- Left side of a pupil's drawer. It hangs on a fixed runner and joins front, bottom and back.
- Datums: the front's inner face, its mid-height, and the side's outer face, flush with the front's end. Distances run backward.
- Front: 128 mm high, with five dovetail sockets at 25 mm pitch about mid-height, 10 mm deep, 12 mm wide at the bottom and 11 mm from the outer face to their round backs.
- Runner: 18 mm high at mid-height, reaching 4.75 mm inside the outer face. With the drawer shut it runs from 9 to 389 mm, and its nose must stop the drawer.
- Under the runner, a ramp 4 mm high rises from 174 mm to a square hook at 114 mm. The open drawer tips, its tail rising; it must catch there after at least 240 mm of travel.
- Bottom: 4 mm thick, 50 mm below mid-height.
- Back: 10 mm thick, starting at 378 mm.
- The cabinet's back is at 408 mm.
- Loads when open, with 300 N on the front and 5 kg in the drawer: 620 N up from the runner's nose, 440 N down at the tail, 100 N at the stop.
- 6,000 a year.

The side rubs on its runner, so it is waxed beech, 12 mm thick and 120 mm high. It ends 400 mm behind the front, 8 mm short of the cabinet's back.

The runner groove is 18.5 mm high and 6 mm deep, half the thickness. It closes 9 mm behind the front, where it meets the runner's nose. At the rear it is open, so the drawer can come off.

The last 15 mm of the groove's lower edge form the heel. Its front face is at 385 mm, so it meets the hook after 385 - 114 = 271 mm. Ahead of it a notch 4 mm deep tapers out over 90 mm, which keeps the tipped side clear of the runner.

Five tails, 11.8 mm wide at the tip, fill the 12 mm sockets and take the pull. Inside are a groove for the bottom, 5 mm deep, and a housing for the back, 3 mm deep. Where that housing crosses the runner groove only 3 mm remains, which is the side's weakest place.

CAD program (CadQuery, mm):

```python
"""Left drawer side."""

from math import radians, tan
import cadquery as cq

DEPTH = 430
FIT = 0.2
RUNNER_L = 380
FRONT_T = 16
SIDE_L, SIDE_H, SIDE_T = 410, 120, 12
TRACK_W, TRACK_DEPTH = 18.5, 6  # the groove that rides on the runner
TAILS, TAIL_PITCH, TAIL_L, TAIL_T = 5, 25, 10, 11  # machine-cut lapped dovetails
SOCKET_D, TAIL_SLOPE = 12, 8  # a slope of 1 in 7
DRAWER_BACK_T = 10
DRAWER_BACK_INSET = 12
DRAWER_HOUSING = 3
GROOVE_W = 4.8
GROOVE_DEPTH = 5
HEEL_L = 15
HEEL_RAMP = 90
CATCH_DEPTH = 4
CATCH_R = 1.5
FACE_X = DEPTH / 2
TRAY_L = SIDE_L - TAIL_L - DRAWER_BACK_INSET - DRAWER_BACK_T
GROOVE_Z = -(TAILS - 1) / 2 * TAIL_PITCH  # the lowest tail hides the groove's end
TRACK_END = RUNNER_L / 2 - FACE_X + FRONT_T  # it meets the runner's nose when the front is flush
HEEL_X = TAIL_L - SIDE_L + HEEL_L


def dovetail(width):
    """A round-backed tail. The shoulder is x = 0, the outer face y = 0."""
    tip = width / 2
    root = tip - TAIL_L * tan(radians(TAIL_SLOPE))
    plane = cq.Workplane("XZ", origin=(0, TAIL_T - tip, 0))
    flat = (
        plane.polyline([(0, -root), (TAIL_L, -tip), (TAIL_L, tip), (0, root)])
        .close()
        .extrude(TAIL_T - tip)
    )
    back = (
        plane.polyline([(0, 0), (TAIL_L, 0), (TAIL_L, tip), (0, root)])
        .close()
        .revolve(180, (1, 0, 0), (0, 0, 0))
    )
    return flat.union(back)


side = cq.Workplane("XY", origin=(TAIL_L - SIDE_L, 0, 0)).box(
    SIDE_L - TAIL_L, SIDE_T, SIDE_H, centered=(False, False, True)
)
tail = dovetail(SOCKET_D - FIT)
for k in range(TAILS):
    side = side.union(tail.translate((0, 0, GROOVE_Z + k * TAIL_PITCH)))

# stopped groove for the runner, and the notch ahead of its heel
track = (
    cq.Workplane("XZ")
    .center(TRACK_END - SIDE_L / 2, 0)
    .slot2D(SIDE_L, TRACK_W)
    .extrude(-TRACK_DEPTH)
)
notch = (
    cq.Workplane("XZ", origin=(HEEL_X, 0, -TRACK_W / 2))
    .polyline([(0, 0), (HEEL_RAMP, 0), (0, -CATCH_DEPTH)])
    .close()
    .extrude(-TRACK_DEPTH)
    .edges("<Z")
    .fillet(CATCH_R)
)

# groove for the bottom
groove = cq.Workplane("XY", origin=(TAIL_L - SIDE_L, SIDE_T - GROOVE_DEPTH, GROOVE_Z)).box(
    SIDE_L, GROOVE_DEPTH, GROOVE_W, centered=(False, False, True)
)

# housing for the back
housing = cq.Workplane(
    "XY", origin=(-TRAY_L - DRAWER_BACK_T / 2, SIDE_T - DRAWER_HOUSING, 0)
).box(DRAWER_BACK_T + FIT, DRAWER_HOUSING, SIDE_H, centered=(True, False, True))

result = side.cut(track).cut(notch).cut(groove).cut(housing)
```
